- A head presses tape onto microplates with a roller held between a side plate and a smaller cheek. This part carries the cheek from the side plate, across the roller.
- Datum: roller axis at the side plate's inner face; x toward the cheek, y back, z up, mm.
- Side plate at x = 0: M4 screws at z = 52.5 and 107.5, 4 mm dowels at z = 35.5 and 119.5.
- Cheek at x = 97: M4 screws at z = 36.5 and 44.5, 4 mm dowels at z = 30 and 51; its top is at z = 55.5.
- All these lie at y = -10.
- Roller radius 12.5. A tape flange of radius 73 turns about y = 83, z = 77.5.
- The cheek's lip holds plates down with up to 40 N, as far forward as y = -115.
- Roller and lip must keep their height to about 0.1 mm.
- 150 needed a year.

The load sits far in front of the joint, so it twists the part more than it bends it: 40 N at 105 mm is 4.2 Nm. At the cheek's end the section is 30 x 10 mm, and the twist gives 4200 / 801 = 5 MPa before the holes. Stiffness decides: with a mean height of about 50 mm it twists by 4200 x 97 / (26000 x 14600) = 1 mrad. That is 0.1 mm at the lip's front end, right at the limit, so it is to be tested.

I mill it from 10 mm 6061-T6 tooling plate. Both joints are on its edges, and 10 mm leaves 3 mm on each side of an M4 thread. The height follows the neighbours: 105 mm at the side plate, where its screws and dowels can stand far apart, and 30 mm at the cheek. A large curve joins the two.

The lower edge runs 25.5 mm above the roller's axis, so 13 mm stay free over the rubber. The back face is 15 mm from the tape flange. Four holes reamed to 4.01 mm let the dowels slide in, and these set the cheek's height; the screws only clamp.

The model, in CadQuery:

```python
"""Gusset.

The origin lies on the side plate's inner face, at the brief's y = -5 and z = 25.5.
Here x points away from the cheek, whose end is at x = -97.
The machine's heights, such as GUSSET_FOOT, are the brief's z plus 197.5.
"""

from math import radians, tan
import cadquery as cq

PLATE = 10
HEAD_TOP, SIDE_X, CHEEK_X, CHEEK_T = 338, 126, 29, 8
GUSSET_FOOT, GUSSET_TIP = 223, 253
DOWEL_SLIP = 4.01
BAR_W = 12
PITCH = {3: 0.5, 4: 0.7, 5: 0.8, 6: 1, 8: 1.25}


def bore(side, heights, d, depth):
    return side.pushPoints([(0, z) for z in heights]).circle(d / 2).extrude(-depth)


def drill(side, heights, d, depth):
    bit = (
        cq.Workplane("XZ")
        .polyline([(0, 0), (d / 2, 0), (d / 2, -depth), (0, -depth - d / 2 / tan(radians(59)))])
        .close()
        .revolve(360, (0, 0), (0, 1))
        .val()
    )
    return side.pushPoints([(0, z) for z in heights]).eachpoint(lambda place: bit.moved(place), True)


def tap(side, heights, m, depth):
    """A blind thread, with the tap drill's hole and point below it."""
    return bore(side, heights, m, depth).union(drill(side, heights, m - PITCH[m], depth + 3 * PITCH[m]))


# The gusset's two ends, with the machine's heights on them
bar_side = cq.Workplane("YZ", origin=(0, -PLATE / 2, -GUSSET_FOOT))
cheek_side = cq.Workplane(
    cq.Plane(origin=(CHEEK_X - SIDE_X, -PLATE / 2, -GUSSET_FOOT), xDir=(0, -1, 0), normal=(-1, 0, 0))
)

result = (
    cq.Workplane("XZ", origin=(-SIDE_X, 0, -GUSSET_FOOT))
    .polyline([
        (CHEEK_X, GUSSET_FOOT),
        (SIDE_X, GUSSET_FOOT),
        (SIDE_X, HEAD_TOP - 10),
        (SIDE_X - 12, HEAD_TOP - 10),
        (CHEEK_X + 50, GUSSET_TIP + 20),
        (CHEEK_X, GUSSET_TIP),
    ])
    .close()
    .extrude(PLATE)
    .edges(cq.selectors.NearestToPointSelector((-12, -PLATE / 2, HEAD_TOP - 10 - GUSSET_FOOT)))
    .fillet(4)
    .edges(cq.selectors.NearestToPointSelector((CHEEK_X + 50 - SIDE_X, -PLATE / 2, GUSSET_TIP + 20 - GUSSET_FOOT)))
    .fillet(120)
    # Dowels
    .cut(drill(bar_side, (233, 317), DOWEL_SLIP, BAR_W))
    .cut(drill(cheek_side, (GUSSET_FOOT + 4.5, GUSSET_TIP - 4.5), DOWEL_SLIP, BAR_W))
    # Gusset screws, M4x20
    .cut(tap(bar_side, (250, 305), 4, 20 - PLATE + 1.5))
    # Cheek screws, M4x16
    .cut(tap(cheek_side, (GUSSET_FOOT + 11, GUSSET_TIP - 11), 4, 16 - CHEEK_T + 1.5))
)
```
